An alumina insulator has to be joined, leak-tight, to the stainless body of a vacuum feedthrough. Your part is the link between them. It must take up their different shrinkage after a furnace run at about 840 °C, and then cycles from −100 to 300 °C.

Z runs from the flange's sealing face toward the air. The ceramic is 6.2 mm across up to a shoulder at z 15, and goes on as a 5.0 mm stem. The body offers a seat 7.45 mm across, from z 18.5 to a floor at z 20 with a 5.2 mm hole. The ceramic below z 11 must stay bare for insulation.

In the furnace the stack stands with its air end down, and the ceramic must rest on your part by its own weight. In service it is pushed toward the air with 50 N. We need 1,000 a year and have no press tools.

Kovar's expansion is close to alumina's, and a thin wall can yield to the rest. Without press tools, the sleeve is turned from bar, then nickel-plated for brazing. The outside, the ceramic's seat and its ledge are cut in one chucking.

The sleeve is 7.5 mm long, from z 12.5 to 20. Its 6.3 mm seat laps the ceramic by 2.5 mm with 0.05 a side for metallising and filler. A 0.5 mm ledge, open to 5.5 mm, catches the shoulder and carries the ceramic in the furnace.

Beyond the ledge the bore opens to 6.7 mm, which leaves a 0.35 mm wall. The last 1.5 mm is brazed into the body, which shrinks on to it. The 3 mm between ledge and seat stays free and flexes, so that squeeze doesn't reach the ceramic.

The push is no problem: 50 N over the foot's 7.7 mm² is 6.5 MPa.

CAD program (FreeCAD, mm):

```python
"""Seal sleeve. The body shrinks on to its thin foot; the free length from there to the ledge flexes.

Z runs toward the air from the sleeve's vacuum end, which lies 12.5 from the flange's sealing face.
"""

import FreeCAD as App
import Part
from FreeCAD import Vector

EDGE = 0.15
BRAZE_PLAY = 0.1
BRAZE_LAP = 2.5
CERAMIC_D = 6.2
SLEEVE_D, SLEEVE_L = 7.4, 7.5
LEDGE_D = 5.5
LEDGE_T = 0.5
RELIEF_D = 6.7
SEAT_D = CERAMIC_D + BRAZE_PLAY


def half_section(*points):
    """Outline of a round piece, from (diameter, z) points."""
    outline = [Vector(d / 2, 0, z) for d, z in points]
    return Part.Face(Part.makePolygon(outline + outline[:1]))


section = half_section((SEAT_D, 0), (SLEEVE_D, 0),
                       (SLEEVE_D, SLEEVE_L - EDGE), (SLEEVE_D - 2 * EDGE, SLEEVE_L),
                       (RELIEF_D, SLEEVE_L),
                       (RELIEF_D, BRAZE_LAP + LEDGE_T), (LEDGE_D, BRAZE_LAP + LEDGE_T),
                       (LEDGE_D, BRAZE_LAP), (SEAT_D, BRAZE_LAP))
sleeve = section.revolve(Vector(0, 0, 0), Vector(0, 0, 1), 360)

result = sleeve
Part.show(result)
```
